When a 3-tonne hand chain hoist lowers, its clutch hub unscrews along the shaft, and this stop, fixed to the shaft's end, has to halt it after 60 degrees and then pass on up to 27 N m. The shaft offers a shoulder, then an 8 mm square, 3.8 mm long and 10.4 mm across its rounded corners, then an M8 thread with a nut; the hub carries half a ring, 16.8 mm inside and 22.8 mm outside, that reaches 3.5 mm past the shoulder with the brake tight and 5 mm when backed off, and whose leading end then stands, brake tight, square to one of the flats. The hub's three-start thread can be entered in three positions, and wear or scatter in the brake must be correctable at assembly; 3,000 a year, under a cover in damp air.

The stop must catch the hub in rotation, since two faces screwed together would jam the brake open. So it is a small disc with one arm that stands in the path of the half ring.

The disc is 16 mm across and turns inside the half ring with 0.4 mm of clearance. The arm reaches a radius of 12 mm, past the ring's whole 3 mm wall, and spans 40 degrees. Its sides are radial, like the ring's ends, so they meet flat. At 27 N m the force is 27 N m / 9.9 mm = 2.7 kN on 3 x 4 mm, about 230 MPa. The C45 is therefore hardened to 38 HRC.

The washer is 4 mm thick, 0.2 mm more than the square is long, so the nut clamps it against the shoulder. Its hole is 8.2 mm square. Four positions on the square and three thread starts combine into steps of 30 degrees, enough to set the stop near 60.

It is a flat outline with one hole, so it is laser-cut from sheet.

The model, in OpenSCAD:

```openscad
// Check washer. Its arm stops the clutch hub in rotation, so the brake cannot jam open. The square and the three starts set the back-off in steps of 30 degrees.

$fn = 96;

PLAY = 0.2;
BACK_OFF = 60;
CHECK_D = 16;
CHECK_T = 4;
CHECK_ARM = [12, 40];  // the arm's radius and angle
SQUARE = 8;
SQUARE_D = 10.4;

function radial(radius, angle, centre = [0, 0]) =
    centre + radius * [cos(angle), sin(angle)];

// Section of a shaft with flats.
module flatted(d, across_x, across_y, play = 0) {
    intersection() {
        circle(d = d + play);
        square([across_x + play, across_y + play], center = true);
    }
}

reach = CHECK_ARM[0];
width = CHECK_ARM[1];

module washer() {
    linear_extrude(CHECK_T)
        difference() {
            union() {
                circle(d = CHECK_D);
                polygon([
                    [0, 0],
                    radial(reach, BACK_OFF - 90),
                    radial(reach, BACK_OFF - 90 + width)
                ]);
            }
            flatted(SQUARE_D, SQUARE, SQUARE, PLAY);
        }
}

washer();
```
